A wrist strap steadies a robotic finger on the hand. Its free tail folds round a bar and back over the strap, and this part makes the tail stay there.

- The strap is 9.6 mm wide and 1 mm thick, with hooks over its whole outer face.
- The tail has about 20 mm at its end to carry the part.
- Tail and part together must pass through a slot 10.8 × 3.6 mm, so that the strap opens fully.
- The strap pulls with up to 10 N. The fold halves that at the tail.
- The wearer opens and closes it with one hand, many times a session.
- 20 a year.

The strap already carries hooks, so the tail only needs loops to grip them. A patch of sew-on loop tape does that, lets the strap close at different lengths and opens with one hand.

Thickness is set by the slot: 2 mm of tape on a 1 mm strap makes 3 mm, which passes the 3.6 mm gap. The patch is 9 mm wide, so it stays inside the strap's edges and does not snag in the slot. At 16 mm long it fits the tail's end with some to spare.

The tail carries 5 N in shear over 16 × 9 = 144 mm², about 0.035 N/mm², which is light duty for hook and loop. Laser cutting seals the fabric's edges against fraying, and 2 mm corner radii keep the corners from catching as the tail is fed through. Stitching holds it on through repeated peeling, where glue could let go.

The part in CadQuery (millimetres):

```python
"""Strap patch."""

import cadquery as cq

CUT_CORNER = 0.5
STRAP_PATCH = (16, 9, 2)
size = STRAP_PATCH

patch = cq.Workplane("XY").box(*size, centered=(True, True, False)).edges("|Z").fillet(4 * CUT_CORNER)

result = patch
```
